Inside a robot's wrist, a small gear stage slows the tool drive by 2.6 before its last reduction. Design the driven wheel. Its pinion has module 1, 20 teeth and a 20° pressure angle, 36 mm away between centres. The wheel sits on a 10.01 mm ground journal with a 3 x 3 x 6 mm key that stands 1.2 mm out of it. It is clamped endwise between two 0.5 mm shims and the bearings beyond them. The pocket round it is 58 mm in diameter. Torque is 3.3 N m rated and 5 N m peak, in both directions, at up to 2,070 rpm, in grease. One per machine, 12 a year.

Centre distance and pinion leave one answer: 52 teeth of module 1, with a 54 mm tip circle that clears the pocket by 2 mm all round.

At peak the tooth force is 5 N m / 26 mm = 190 N. A 6 mm face keeps root bending near 100 MPa, which hardened 42CrMo4 carries for a long life. The teeth are hobbed on a turned blank. Each is 0.08 mm thin at the pitch circle; with a pinion cut the same way, the pair has 0.16 mm of backlash.

The bore is ground to 9.99 mm after hardening, so it presses on to the journal with 0.02 mm of interference and the wheel runs true. Less the keyway and the chamfers of the bore, and at a friction of 0.1, that fit alone holds some 12 N m, over twice the peak, and the key is a second safeguard. Its broached keyway is 3.06 mm wide and 0.2 mm higher than the key, so the key can't push the wheel off centre.

The model, in build123d:

```python
"""Spur wheel. It turns about z; z = 0 is the middle of the wrist, 47.5 mm from the wheel's nearer face."""

import math
from build123d import *

TIGHT = 0.01
LOBE_Y = (-55, 63)
SPUR_MODULE = 1
SPUR_TEETH = (20, 52)
SPUR_W = 6
SPUR_BACKLASH = 0.08
X, Y, Z = Vector(1, 0, 0), Vector(0, 1, 0), Vector(0, 0, 1)
CUT, KEEP = Mode.SUBTRACT, Mode.INTERSECT
SIDES = (-1, 1)


def spot(axis, w, u=0, v=0):
    """The point at w along the axis; (u, v) are (y, z) for x, (x, z) for y and (x, y) for z."""
    return Vector({"x": (w, u, v), "y": (u, w, v), "z": (u, v, w)}[axis])


def across(axis, w):
    return Plane(spot(axis, w), x_dir=Y if axis == "x" else X, z_dir={"x": X, "y": -Y, "z": Z}[axis])


def outline(points):
    """A polygon; a third number rounds that corner."""
    flat = [p[:2] for p in points]
    clockwise = sum(a[0] * b[1] - a[1] * b[0] for a, b in zip(flat, flat[1:] + flat[:1])) < 0
    with BuildSketch() as s:
        Polygon(*(flat[::-1] if clockwise else flat), align=None)
        for p in points:
            if len(p) > 2 and p[2]:
                fillet(s.vertices().sort_by_distance((p[0], p[1], 0))[0], p[2])
    return s.sketch


def oblong(u0, u1, v0, v1, r=0):
    with BuildSketch() as s:
        with Locations(((u0 + u1) / 2, (v0 + v1) / 2)):
            RectangleRounded(abs(u1 - u0), abs(v1 - v0), r) if r else Rectangle(abs(u1 - u0), abs(v1 - v0))
    return s.sketch


def pad(sketch, axis, a, b, mode=Mode.ADD, edge=(0, 0)):
    """Extrudes a sketch from a to b along the axis; edge rounds the rim at a and at b."""
    way = spot(axis, 1 if b > a else -1)
    with BuildPart() as p:
        extrude(across(axis, a) * sketch, abs(b - a), dir=way)
        for r, end in zip(edge, (0, -1)):
            if r:
                fillet(p.faces().sort_by(Axis((0, 0, 0), way))[end].outer_wire().edges(), r)
    add(p.part, mode=mode)


def block(x0, x1, y0, y1, z0, z1, mode=Mode.ADD):
    pad(oblong(x0, x1, y0, y1), "z", z0, z1, mode)


def spun(profile, mode=Mode.ADD):
    """Revolves a list of (radius, z) about z."""
    revolve(Plane.XZ * outline(profile), Axis.Z, mode=mode)


def stepped(outside, inside=(), lead=0.5):
    """The section of a turned piece from its steps (diameter, from z, to z), with a lead-in on every outer corner."""
    out = [(d / 2, z) for d, a, b in outside for z in (a, b)]
    back = [(d / 2, z) for d, a, b in inside for z in (a, b)][::-1] or [(0, out[-1][1]), (0, out[0][1])]
    points, section = out + back, []
    for a, b, c in zip(points[-1:] + points, points, points[1:] + points[:1]):
        convex = (b[0] - a[0]) * (c[1] - b[1]) - (b[1] - a[1]) * (c[0] - b[0]) > 0
        if lead and convex and b[0] and min(math.dist(a, b), math.dist(b, c)) > 2.5 * lead:
            section += [tuple(b[i] + (n[i] - b[i]) * lead / math.dist(n, b) for i in (0, 1)) for n in (a, c)]
        else:
            section.append(b)
    return section


def gear(teeth):
    """Involute spur teeth, 20 degrees, one tooth on +x."""
    pitch, alpha = SPUR_MODULE * teeth / 2, math.radians(20)
    base, root, tip = pitch * math.cos(alpha), pitch - 1.25 * SPUR_MODULE, pitch + SPUR_MODULE
    half = lambda r: (math.pi * SPUR_MODULE / 2 - SPUR_BACKLASH) / (2 * pitch) + math.tan(alpha) - alpha - math.tan(a := math.acos(min(base / r, 1))) + a
    polar = lambda r, a: (r * math.cos(a), r * math.sin(a))
    with BuildSketch() as s:
        with BuildLine():
            for k in range(teeth):
                mid, step = 2 * math.pi * k / teeth, 2 * math.pi / teeth
                for side in SIDES:
                    ThreePointArc(*[polar(r, mid + side * half(r)) for r in (root, pitch, tip)])
                Line(polar(tip, mid - half(tip)), polar(tip, mid + half(tip)))
                Line(polar(root, mid + half(root)), polar(root, mid + step - half(root)))
        make_face()
    return s.sketch


SHIM = 0.5  # thickness of the shim on each side of the wheel
GEAR_FLOOR = LOBE_Y[0] + SPUR_W + 2
SPUR_Z = (SHIM - GEAR_FLOOR, SHIM - GEAR_FLOOR + SPUR_W)
SPUR_BORE = 10 - TIGHT
SPUR_KEYWAY = 6.4
SPUR_KEYWAY_W = 3.06
SPUR_WHEEL_SECTION = stepped([(SPUR_MODULE * (SPUR_TEETH[1] + 2), *SPUR_Z)], [(SPUR_BORE, *SPUR_Z)], 0.4)

with BuildPart() as p:
    spun(SPUR_WHEEL_SECTION)
    pad(gear(SPUR_TEETH[1]), "z", SPUR_Z[0] - 1, SPUR_Z[1] + 1, KEEP)
    block(0, SPUR_KEYWAY, -SPUR_KEYWAY_W / 2, SPUR_KEYWAY_W / 2, *SPUR_Z, CUT)

result = p.part
```
